Our robot's claw rolls endlessly about its own axis. Design the hollow shaft that carries it, 30 a year.

Datum: outer face of the front bearing; plus is towards the claw.
- Two 45 × 68 × 12 angular contact bearings, with outer faces at 0 and −90. An M45 × 1.5 locknut, 10 mm wide, sets them from behind.
- Between them a gear hub slides on 45 mm and drives through a key 28 mm long, centred at −55. The peak is 60 Nm.
- The claw's body has a 48 mm bore and six M6 threads on a 63 mm circle, in a face at +15.
- Tools may later fit a collar with twelve M3 screws on a 99 mm circle, in the same plane.
- The jaw motor, 30 mm in diameter, reaches back inside to −70.
- A slip ring rotor with a 32.95 × 14 mm spigot is glued into the rear end, at −102.

Loads are 160 Nm of bending at the front bearing and 750 N of pull. Used in rain.

The claw end is exposed to rain, so the spindle is turned from 303 stainless. The motor sets the bore at 32 mm, opened to 33 mm at the rear for the slip ring.

Inside a 45 mm journal that leaves a 6.5 mm wall. At the front bearing 160 Nm on 6,660 mm³ gives 24 MPa. The usual key for this diameter, 14 × 9, would cut 5.5 mm deep and leave 1 mm. I use a 6 × 6 key, which leaves 3 mm. It carries 60 / 0.0225 = 2.7 kN.

A 50 mm shoulder rests on the front bearing's inner ring, and the locknut's thread is cut at the other end. In front follows a flange, 110 mm across and 12 mm thick. Its six M6 screws go in from behind, with sunk heads, and the twelve M3 threads lie outside the claw's body. A spigot, 4 mm long and 47.95 mm in diameter, centres that body.

The part in FreeCAD (millimetres):

```python
"""Spindle. Hollow for the jaw drive, with an M45 x 1.5 thread for the locknut.

z runs towards the claw; the brief's datum, the outer face of the front bearing, lies at z = 295.
"""

import math
import FreeCAD as App
import Part
from FreeCAD import Vector

CH = 0.5  # a lead-in chamfer
RUN = 0.05  # running clearance, taken off the shaft
SNUG = 0.015
PITCH = {3: 0.5, 4: 0.7, 5: 0.8, 6: 1, 8: 1.25, 10: 1.5}
CLEARANCE = {3: 3.4, 4: 4.5, 5: 5.5, 6: 6.6, 8: 9, 10: 11}
CAP_HEAD = {3: 5.5, 4: 7, 5: 8.5, 6: 10, 8: 13, 10: 16}
KEYS = {12: (4, 1.8), 16: (5, 2.3), 22: (6, 2.8), 45: (6, 2.8), 50: (14, 3.8)}  # shaft -> DIN 6885 key width, depth in the hub; the hollow 45 takes a small key
WRIST_WALLS = {"back": (66, 78), "middle": (205, 225), "front": (275, 295)}
ROLL_BEARING = (45, 68, 12)  # 71909
SPINDLE_X, SPINDLE_BORE, FLANGE_X, FLANGE_D = 193, 33, (298, 310), 110
THRUST_D = 48
Z = Vector(0, 0, 1)


def polar(r, angle):
    return r * math.cos(math.radians(angle)), r * math.sin(math.radians(angle))


def circle_of(pcd, count, first=0):
    return [polar(pcd / 2, first + k * 360 / count) for k in range(count)]


def turned(corners):
    """Revolves an outline in r and z."""
    points = [Vector(r, 0, z) for r, z in corners]
    face = Part.Face(Part.makePolygon(points + points[:1]))
    return face.revolve(Vector(0, 0, 0), Z, 360)


def on_z(z, points):
    return [Vector(x, y, z) for x, y in points]


def clear(d, grip, spots, out, sink):
    """Clearance holes, counterbored as deep as sink."""
    holes = []
    for spot in spots:
        holes.append(Part.makeCylinder(CLEARANCE[d] / 2, grip + 0.1, spot, out * -1))
        holes.append(Part.makeCylinder(CAP_HEAD[d] / 2 + 0.5, sink, spot, out))
    return holes


def tap(d, length, grip, spots, out):
    """Tapped holes, drilled three and a half pitches past the screws' tips."""
    depth = length - grip + 3.5 * PITCH[d]
    return [Part.makeCylinder(d / 2, depth, spot - out * grip, out * -1) for spot in spots]


FLANGE_SCREWS = on_z(FLANGE_X[1] - 5.5, circle_of(63, 6, 30))  # round a spigot
FLANGE_RIM_SCREWS = on_z(FLANGE_X[1], circle_of(99, 12, 15))  # they blank the holes for a tool's collar


def make_key(d, height, length):
    """DIN 6885 A, as it lies in a shaft along z."""
    width, depth = KEYS[d]
    x = d / 2 + depth - 0.3 - height
    y, z = width / 2, (length - width) / 2
    a, b, c, e = Vector(x, y, -z), Vector(x, y, z), Vector(x, -y, z), Vector(x, -y, -z)
    wire = Part.Wire([
        Part.LineSegment(a, b).toShape(),
        Part.Arc(b, Vector(x, 0, length / 2), c).toShape(),
        Part.LineSegment(c, e).toShape(),
        Part.Arc(e, Vector(x, 0, -length / 2), a).toShape(),
    ])
    return Part.Face(wire).extrude(Vector(height, 0, 0))


def make_roll_key():
    return make_key(ROLL_BEARING[0], 6, 28)


ROLL_KEY = Vector(0, 0, 240)

r, journal, bore, shoulder = ROLL_BEARING[0] / 2, (ROLL_BEARING[0] + SNUG) / 2, SPINDLE_BORE / 2, WRIST_WALLS["front"][1]
rim, spigot, end = FLANGE_D / 2, (THRUST_D - RUN) / 2, FLANGE_X[1] + 4
spindle = turned([
    (bore, SPINDLE_X + CH), (bore + CH, SPINDLE_X),
    (r - 1, SPINDLE_X), (r, SPINDLE_X + 1),
    (r, 204.5), (r - 1.2, 204.5), (r - 1.2, 207.5), (journal, 207.5),
    (journal, shoulder), (25, shoulder), (25, FLANGE_X[0]),
    (rim - CH, FLANGE_X[0]), (rim, FLANGE_X[0] + CH),
    (rim, FLANGE_X[1] - 2), (rim - 2, FLANGE_X[1]),
    (spigot, FLANGE_X[1]),
    (spigot, end - CH), (spigot - CH, end),
    (16 + CH, end), (16, end - CH),
    (16, SPINDLE_X + 19), (bore, SPINDLE_X + 17),
])
spindle = spindle.cut(make_roll_key().translated(ROLL_KEY))
spindle = spindle.cut(clear(6, 5.5, FLANGE_SCREWS, Z * -1, sink=6.5))
spindle = spindle.cut(tap(3, 6, 0, FLANGE_RIM_SCREWS, Z))

result = spindle
Part.show(result)
```
